At each end of a raised beam, a small cross plate closes the two slots in the underside, so that loosened bracket nuts can't slide out. The beam is 50.8 mm wide, and its 6.5 mm slots run 12.7 mm either side of the centreline. Measured from the beam's end, the nearest bracket begins at 38 mm. The plate carries no working load and stays indoors; 20 are needed a year.

To block both slots, something must sit inside each one. Two M6 slot nuts do this, and the plate ties them together, so its 6.6 mm holes stand 25.4 mm apart.

The outline is 36 x 50.8 mm. That covers the beam's width and leaves 2 mm to the bracket. With no load to carry, 3 mm of 6061 is ample for the screws to pull against. Laser cutting makes outline and holes in one pass without tooling. The corners are rounded to 1.5 mm, then the plate is tumbled.

The model, in build123d:

```python
"""Joining plate."""

from collections import namedtuple
from build123d import *

NZ = (0, 0, -1)
PITCH = {2: 0.4, 2.5: 0.45, 3: 0.5, 4: 0.7, 5: 0.8, 6: 1.0}
CLEAR = {2: 2.4, 2.5: 2.9, 3: 3.4, 4: 4.5, 5: 5.5, 6: 6.6, 8: 9}
DRILL_POINT = 0.3  # of the diameter, for 118 degrees
LEAD_IN = 0.4  # chamfer at each seat and spigot
Holes = namedtuple("Holes", "at along d depth kind")


def about(size, middle=0):
    return (middle - size / 2, middle + size / 2)


def grid(xs, ys, zs):
    return [(x, y, z) for x in xs for y in ys for z in zs]


def tap_drill_depth(holes):
    return holes.depth + 3 * PITCH[holes.d]


CELL = 25.4
PROFILE_R = 1.5
STRAP_L, STRAP_T = 36, 3


def rods(points, along, d, length, mode=Mode.ADD):
    with Locations(*[Plane(p, z_dir=along) for p in points]):
        Cylinder(d / 2, length, align=(Align.CENTER, Align.CENTER, Align.MIN), mode=mode)


def lead_in(points, along, d):
    with Locations(*[Plane(p, z_dir=along) for p in points]):
        Cone(d / 2 + LEAD_IN, d / 2, LEAD_IN, align=(Align.CENTER, Align.CENTER, Align.MIN), mode=Mode.SUBTRACT)


def drill(*patterns):
    for h in patterns:
        rods(h.at, h.along, h.d, h.depth, Mode.SUBTRACT)
        if h.kind in ("ream", "seat", "bore"):
            lead_in(h.at, h.along, h.d)
        if h.kind == "tap":
            rods(h.at, h.along, h.d - PITCH[h.d], tap_drill_depth(h), Mode.SUBTRACT)
        if h.kind in ("pointed", "seat"):
            with Locations(*[Plane(p, z_dir=h.along).offset(h.depth) for p in h.at]):
                Cone(h.d / 2, 0, DRILL_POINT * h.d, align=(Align.CENTER, Align.CENTER, Align.MIN), mode=Mode.SUBTRACT)


STRAP_HOLES = Holes(grid((0,), about(CELL), (STRAP_T,)), NZ, CLEAR[6], STRAP_T, "through")

with BuildPart() as p:
    with BuildSketch():
        RectangleRounded(STRAP_L, 2 * CELL, PROFILE_R)
    extrude(amount=STRAP_T)
    drill(STRAP_HOLES)

result = p.part
```
